The outer skin of a wearable back panel carries everything sewn to it and joins two shoulder straps to two lower straps. Measured from the spine and the lower edge, the shoulder cords pull at eyelets 143 mm out and 270 mm up, with a barrel of 11 mm and a flange of 18 mm. The lower straps' tabs are tacked on 102 mm out, within the lowest 40 mm. Inside lies a pad 232 mm wide, from 45 to 240 mm up, and beside it a lining tape reaches 137 mm out. Each of the four points takes 200 N. A doubling band covers the top 50 mm. The skin must follow the ribs and lie over the shoulder blades. It is wiped clean and washed; five a year.

A skin that is cut flat and shaped by the body needs no mould, which suits five a year. I choose polyurethane-coated synthetic leather, 1.5 mm thick; it bends one way round the ribs, 22 degrees to each side, and the upper corners fold forward by 28 degrees.

It is 290 mm high and 380 mm wide at the lower edge, tapering to 324 mm just below the top. The upper corners are cut off by 18 × 20 mm, which still leaves 5 mm of material beyond the eyelet's flange. The eyelet's hole is 10.6 mm, so that it grips the 11 mm barrel. At 200 N the skin alone bears 200/(10.6 × 1.5) = 12.6 MPa there, before the band shares the load.

Shallow grooves, 0.9 mm wide and 0.3 mm deep, mark the bar tacks and pad seams and sink their thread.

The model, in CadQuery:

```python
"""Panel skin."""

import math
import cadquery as cq

WEB_W = 25
NIP = 0.2
SLOT_PLAY = 1  # a slot is this much wider than its webbing
BELT_BACK_Y = -113
BACK_FLAT = 42
BACK_ARC = (22, 60)
PANEL_Y, PANEL_H = -179, 290  # heights on the panel count from its lower edge
PANEL_LOW_S, PANEL_TOP_S, PANEL_CUT, PANEL_CORNER_R = 190, 162, (18, 20), 3
SKIN_T = 1.5
SPINE_FLAT, WRAP_AROUND_R = 15, 120
CORNER_S, CORNER_HEADING, CORNER_TURN, CORNER_R = 88, 38, 28, 42
EYELET_AT = (143, PANEL_H - 20)
EYELET_BORE = 10
EYELET_WALL = 0.5
EYELET_HOLE = EYELET_BORE + 2 * (EYELET_WALL - NIP)  # cut small, so that it grips the barrel
TACK_L, TACK_W, TACK_DEPTH, TACK_HS, PAD_TACK_H = 21, 0.9, 0.3, (12, 22, 32), 218  # stitch grooves: three bar tacks on each lock tab, and an upright one on the pad
PAD_SEAM_S, PAD_SEAM_HS = 68, (110, 205)  # and two upright seams through skin and pad
FASTENER_T = 1.5  # hook and loop, closed
TAPE_LAYER = (0.05, 0.6)

# The panel wraps round the ribs, and its upper corner lies forward over the shoulder blade.
# Each fold: x, y, heading, turn, radius
WRAP_FOLD = (SPINE_FLAT, 0, 0, BACK_ARC[0], WRAP_AROUND_R)
CORNER_FOLD = (CORNER_S, PANEL_H, CORNER_HEADING, CORNER_TURN, CORNER_R)


def fold_width(fold):
    return math.radians(fold[3]) * fold[4]


def folded(fold, share=1):
    """Where the flat goes once it is rolled through that share of the fold."""
    x, y, heading, turn, radius = fold
    frame = cq.Location((x, y, 0), (0, 0, 1), heading)
    return (
        frame
        * cq.Location((0, 0, -radius))
        * cq.Location((0, 0, 0), (0, 1, 0), turn * share)
        * cq.Location((-fold_width(fold) * share, 0, radius))
        * frame.inverse
    )


def crease(run):
    """Where a line so far into the corner's fold meets the side and the top of the flat panel."""
    c, s = math.cos(math.radians(CORNER_HEADING)), math.sin(math.radians(CORNER_HEADING))
    slope = (PANEL_LOW_S - PANEL_TOP_S) / (PANEL_H - PANEL_CUT[1])
    y = (run + PANEL_H * s - (PANEL_LOW_S - CORNER_S) * c) / (s - slope * c)
    return (PANEL_LOW_S - slope * y, y), (CORNER_S + run / c, PANEL_H)


# The lock tabs' tacks lie over the rings of the belt
TURN = math.radians(BACK_ARC[0])
ALONG = cq.Vector(math.cos(TURN), math.sin(TURN), 0)
RING = cq.Vector(
    BACK_FLAT + BACK_ARC[1] * math.sin(TURN),
    BELT_BACK_Y + BACK_ARC[1] * (1 - math.cos(TURN)),
    0,
) + ALONG * ((WEB_W + SLOT_PLAY) / 2)
FLAP = cq.Vector(
    SPINE_FLAT + WRAP_AROUND_R * math.sin(TURN),
    PANEL_Y - TAPE_LAYER[1] - FASTENER_T + WRAP_AROUND_R * (1 - math.cos(TURN)),
    0,
)
FLAP_S = SPINE_FLAT + fold_width(WRAP_FOLD)
LINK_S = FLAP_S + (RING - FLAP).dot(ALONG)

# Flank, flat, with its stitch grooves
side, top = crease(0)
flank = (
    cq.Workplane("XY", origin=(0, 0, -SKIN_T / 2))
    .polyline([(FLAP_S, 0), (PANEL_LOW_S, 0), side, top, (FLAP_S, PANEL_H)])
    .close()
    .extrude(SKIN_T)
    .edges("|Z")
    .edges(">X")
    .fillet(PANEL_CORNER_R)
    .faces(">Z")
    .workplane(origin=(0, 0, 0))
    .pushPoints([(LINK_S, h) for h in TACK_HS])
    .rect(TACK_L, TACK_W)
    .cutBlind(-TACK_DEPTH)
    .pushPoints([(LINK_S, PAD_TACK_H)])
    .rect(TACK_W, TACK_L)
    .cutBlind(-TACK_DEPTH)
    .pushPoints([(PAD_SEAM_S, sum(PAD_SEAM_HS) / 2)])
    .rect(TACK_W, PAD_SEAM_HS[1] - PAD_SEAM_HS[0])
    .cutBlind(-TACK_DEPTH)
)

# Fold of the upper corner
sections = []
for share in (0, 0.25, 0.5, 0.75, 1):
    side, top = crease(share * fold_width(CORNER_FOLD))
    rim = cq.Wire.makePolygon(
        [(*side, -SKIN_T / 2), (*top, -SKIN_T / 2), (*top, SKIN_T / 2), (*side, SKIN_T / 2)],
        close=True,
    )
    sections.append(rim.moved(folded(CORNER_FOLD, share)))
corner_bend = cq.Workplane(obj=cq.Solid.makeLoft(sections))

# Upper corner, with the eyelet's hole
side, top = crease(fold_width(CORNER_FOLD))
cut_low = (PANEL_TOP_S, PANEL_H - PANEL_CUT[1])
cut_high = (PANEL_TOP_S - PANEL_CUT[0], PANEL_H)
corner = (
    cq.Workplane("XY", origin=(0, 0, -SKIN_T / 2))
    .polyline([side, cut_low, cut_high, top])
    .close()
    .extrude(SKIN_T)
    .edges("|Z")
    .edges(cq.selectors.BoxSelector((cut_high[0] - 1, cut_low[1] - 1, -1), (cut_low[0] + 1, cut_high[1] + 1, 1)))
    .fillet(PANEL_CORNER_R)
    .faces(">Z")
    .workplane(origin=(*EYELET_AT, 0))
    .hole(EYELET_HOLE)
)
corner = cq.Workplane(obj=corner.val().moved(folded(CORNER_FOLD)))

wing = flank.union(corner_bend).union(corner)
wing = cq.Workplane(obj=wing.val().moved(folded(WRAP_FOLD)))

# Wrap round the ribs
wrap = (
    cq.Workplane("YZ", origin=(SPINE_FLAT, 0, 0))
    .moveTo(PANEL_H / 2, 0)
    .rect(PANEL_H, SKIN_T)
    .revolve(BACK_ARC[0], (0, -WRAP_AROUND_R), (1, -WRAP_AROUND_R))
)

skin = (
    cq.Workplane("XY")
    .box(SPINE_FLAT, PANEL_H, SKIN_T, centered=(False, False, True))
    .union(wrap)
    .union(wing)
    .mirror("YZ", union=True)
)

result = skin
```
